- Carries a robot's cable harness through a hollow motor, so that the cables never touch the spinning shaft.
- Datum: the reducer's output face; distances back toward the motor. The part turns with the output, at 30 rpm at most.
- Output: hole Ø29, 6 mm deep; three M3 threads on Ø43. A Ø52 hole in the next link surrounds the spot.
- Motor shaft: bore Ø30, from 7 to 171 mm, 3,000 rpm.
- A plastic bush of 28.2 mm bore supports the far end at 174 mm.
- Plugs that need 20 mm pass through, inside a 0.5 mm plastic liner.
- Side load from the harness about 10 N. 600 a year.

The tube has to stay clear of a shaft that turns a hundred times faster, so straightness and a common axis with its flange matter most. I drill and turn it in one piece from 6061 bar. A bought tube with a glued flange would waste less metal but add a joint that can sit crooked.

The outside is Ø28, 1 mm clear of the shaft all round and a running fit in the bush. With a 1.5 mm wall the bore is 25 mm, and about 24 mm with the liner in, so the plugs pass. Between flange and bush, 10 N at mid-length bends it by less than 0.01 mm.

A Ø29 pilot, 4 mm long with its lead-in, centres it in the output. The flange is Ø50 and 3 mm thick with three M3 holes, 1 mm clear of the link's hole. Overall length is 180 mm, so the end stands 3 mm beyond the bush's middle. The bore's ends are chamfered.

The model, in CadQuery:

```python
"""Cable tube 32. The reducer's output face lies at z = 42, and the motor toward -z."""

import cadquery as cq

PILOT_PLAY = 0.04
CLEARANCE = {2.5: 2.9, 3: 3.4, 4: 4.5, 5: 5.5, 6: 6.6, 8: 9}

TUBE_FLANGE_T = 3
TUBE_PILOT_L = 4
TUBE_SCREWS = 3
STATOR_Z = -30
WINDING_ROOM = 5
END_WALL = 12
TUBE_CHAMFER = 0.3

height = 42  # of the reducer
stack = 40
nose_d = 36  # both ends of the rotor shaft
tube = (28, 1.5)  # outside, wall
brake_l = 26
encoder_l = 18

stator_end = STATOR_Z - stack
rear_bearing = stator_end - WINDING_ROOM
motor_end = rear_bearing - END_WALL
brake_end = motor_end - brake_l
encoder_end = brake_end - encoder_l
tube_end = encoder_end - 4
tube_pilot = tube[0] + 1
tube_pcd = nose_d + 7
tube_flange = nose_d + 14
tube_top = height + TUBE_FLANGE_T

# From the motor's end: the tube, which is 1 mm clear of the rotor shaft all round; its pilot in the flexspline; the flange.
r, pilot, start, c = tube[0] / 2, (tube_pilot - PILOT_PLAY) / 2, height - TUBE_PILOT_L, TUBE_CHAMFER
tube_outside = [
    (r - c, tube_end),
    (r, tube_end + 3 * c),
    (r, start),
    (pilot, start + 1),
    (pilot, height),
    (tube_flange / 2, height),
    (tube_flange / 2, tube_top),
]

inner = tube[0] / 2 - tube[1]
tube_inside = [
    (inner + c, tube_top),
    (inner, tube_top - c),
    (inner, tube_end + c),
    (inner + c, tube_end),
]

p = (
    cq.Workplane("XZ")
    .polyline([*tube_outside, *tube_inside])
    .close()
    .revolve(360, (0, 0), (0, 1))
)

# Flange screws
p = (
    p.faces(">Z")
    .workplane(origin=(0, 0, tube_top))
    .polarArray(tube_pcd / 2, 0, 360, TUBE_SCREWS)
    .hole(CLEARANCE[3], TUBE_FLANGE_T + 1)
)

result = p
```
